A steel channel that hangs a TV on its mount needs a fixed thread for its M6 safety screw. The channel's flanges are 21 mm apart inside and 1.5 mm thick. Measured from the channel's outer face, its web ends at 1.5 mm, the flanges end at 19.5 mm, and the upright screw runs at 15.5 mm, midway between the flanges. The screw's tip pushes on a track above with about 200 N, which this part passes to the flanges. A shoulder on the screw then seats against its underside, and 5 N m of tightening shuts about 4 kN between shoulder and thread. It may reach 22 mm from the outer face. Indoors; two per mount, 200,000 a year.

The channel's thin sheet can't hold an M6 thread, so a separate nut spans the flanges. Mild steel flat bar, 10 x 6 mm, welds to the channel and needs only sawing, drilling and tapping.

The 6 mm height gives a thread one diameter long. The 10 mm width leaves 2 mm on each side of it, and puts the bar's edge 1 mm past the flanges. At 20.6 mm long it drops between them with 0.2 mm at each end, where it is welded.

The 4 kN closes within the bar, between thread and underside, so it doesn't bend it. Only the tip's 200 N does: 200 × 21 / 4 = 1,050 N mm on a section modulus of 24 mm³ beside the thread, or 44 MPa. The bar is coated together with the channel, with its thread masked.

The model, in FreeCAD:

```python
"""Lock bar. The safety screw's nut, welded between the channel's flanges.

The origin is on the thread's axis, at the bar's top face; z points up, and the channel's outer face is at y = -15.5.
"""

import FreeCAD as App
import Part
from FreeCAD import Vector

BAR_L = 20.6
BAR_W = 10
BAR_H = 6
LOCK_D = 6

bar = Part.makeBox(BAR_L, BAR_W, BAR_H, Vector(-BAR_L / 2, -BAR_W / 2, -BAR_H))
bore = Part.makeCylinder(LOCK_D / 2, BAR_H + 2, Vector(0, 0, -BAR_H - 1))

result = bar.cut(bore)
Part.show(result)
```
